Two of these links, side by side and 25 mm apart, form the parallelogram in each leg of a card delta robot. Left and right should be the same piece, since visitors build them and we need 120 a year.

Take the upper hinge axis as datum. The lower one is parallel to it and 160 mm away. At each end a hinge tongue of 0.25 mm card reaches 14 mm into the link from its axis. It is 12.0 mm wide, with wider shoulders at its root, and is glued in place without a jig. The hinge bends over the first 1.2 mm from the axis, which must stay free.

The link swings 55° either way from square to the hinge plates at its ends. On the side away from its twin it must not rise past the plane of those plates. It carries up to about 0.5 N along its length, in tension or compression. Indoor use.

The load is tiny, so the link needs straightness and low mass more than strength. A triangular tube of 0.4 mm card gives both with three folds and a 4 mm glue flap. Laser cutting needs no die.

The floor is 14 mm wide. Its two folds leave 12.1 mm flat between them, which guides the 12.0 mm tongue with 0.1 mm of play; the ends of the folds stop the tongue's shoulders. The cut edges thus set the length, and no jig is needed.

The floor starts 1.2 mm from each axis and is 157.6 mm long. The tube is 15 mm high, on the side away from its twin. Its ends are slanted so that the ridge starts 30 mm from the axis. Seen from the axis, the ridge's end lies atan(30/15) = 63° from the hinge plate's plane, so it stays clear of that plane through the 55° swing.

Both ends are alike, so one blank serves left and right.

The model, in CadQuery:

```python
"""Forearm bar. Alike at both ends, so that one piece serves left and right.
x runs from one hinge axis to the other, and z points away from the twin. z = 0 is the middle of the floor's card:
the axes lie in the middle of the tongues' card, 0.325 above it."""

import math
import cadquery as cq

BAR_L = 160
CARD = 0.4  # 300 g/m2
CREASE_R = 0.4  # inside radius of a fixed fold
GLUE = 0.04
HINGE_GAP = 1.2  # from a working crease to the link on each side of it
LEAF_CUT = 2  # lead-in on the corners of tongues and glue flaps
BAR_W, BAR_H = 14, 15
BAR_SLANT = 30
BAR_LAP = 4
X = cq.Vector(1, 0, 0)
CARD_R = CREASE_R + CARD / 2


def half_length(point):
    """From the middle of the bar to its slanted ends, at the height of a point of its section."""
    return BAR_L / 2 - HINGE_GAP - (BAR_SLANT - HINGE_GAP) * point.z / BAR_H


def panel(a, b, half_a, half_b):
    """A flat panel from a to b of the section, with half its length at each."""
    way = b - a
    return (
        cq.Workplane(cq.Plane(origin=a, xDir=X, normal=X.cross(way)))
        .polyline([(-half_a, 0), (half_a, 0), (half_b, way.Length), (-half_b, way.Length)])
        .close()
        .extrude(CARD / 2, both=True)
    )


def bend(start, onward, on, angle, half):
    """A fold from start, where the card runs onward, until it runs along on."""
    toward = (on - onward * on.dot(onward)).normalized()
    return (
        cq.Workplane(cq.Plane(origin=start, xDir=toward, normal=onward))
        .rect(CARD, 2 * half)
        .revolve(math.degrees(angle), (CARD_R, 0), (CARD_R, 1))
    )


# the section, halfway along the bar
wall_foot, roof_foot = cq.Vector(BAR_L / 2, BAR_W / 2, 0), cq.Vector(BAR_L / 2, -BAR_W / 2, 0)
apex = cq.Vector(BAR_L / 2, 0, BAR_H)
down_wall, down_roof = (wall_foot - apex).normalized(), (roof_foot - apex).normalized()
ridge = apex - down_roof * ((CARD + GLUE) / down_wall.cross(down_roof).Length)
wall_top = apex + down_wall * (2 * CREASE_R)

# how far the card turns in each fold, and how far the fold sets back the panels
slope = math.atan2(BAR_H, BAR_W / 2)
foot_angle, ridge_angle = math.pi - slope, 2 * slope
foot_back, ridge_back = CARD_R * math.tan(foot_angle / 2), CARD_R * math.tan(ridge_angle / 2)

Y = cq.Vector(0, 1, 0)
floor_wall, floor_roof = wall_foot - Y * foot_back, roof_foot + Y * foot_back
wall_start, roof_start = wall_foot - down_wall * foot_back, roof_foot - down_roof * foot_back
roof_end, flap_start = ridge + down_roof * ridge_back, ridge + down_wall * ridge_back
flap_end = ridge + down_wall * BAR_LAP
flap_half = half_length(ridge) - LEAF_CUT * ridge_back / BAR_LAP

floor = panel(floor_roof, floor_wall, half_length(floor_roof), half_length(floor_wall))
wall = panel(wall_start, wall_top, half_length(wall_start), half_length(wall_top))
roof = panel(roof_start, roof_end, half_length(roof_start), half_length(roof_end))
flap = panel(flap_start, flap_end, flap_half, half_length(ridge) - LEAF_CUT)

# a crease ends square, which relieves the corner
result = (
    floor.union(bend(floor_wall, Y, down_wall * -1, foot_angle, half_length(wall_start)))
    .union(wall)
    .union(bend(floor_roof, Y * -1, down_roof * -1, foot_angle, half_length(roof_start)))
    .union(roof)
    .union(bend(roof_end, down_roof * -1, down_wall, ridge_angle, flap_half))
    .union(flap)
)
```
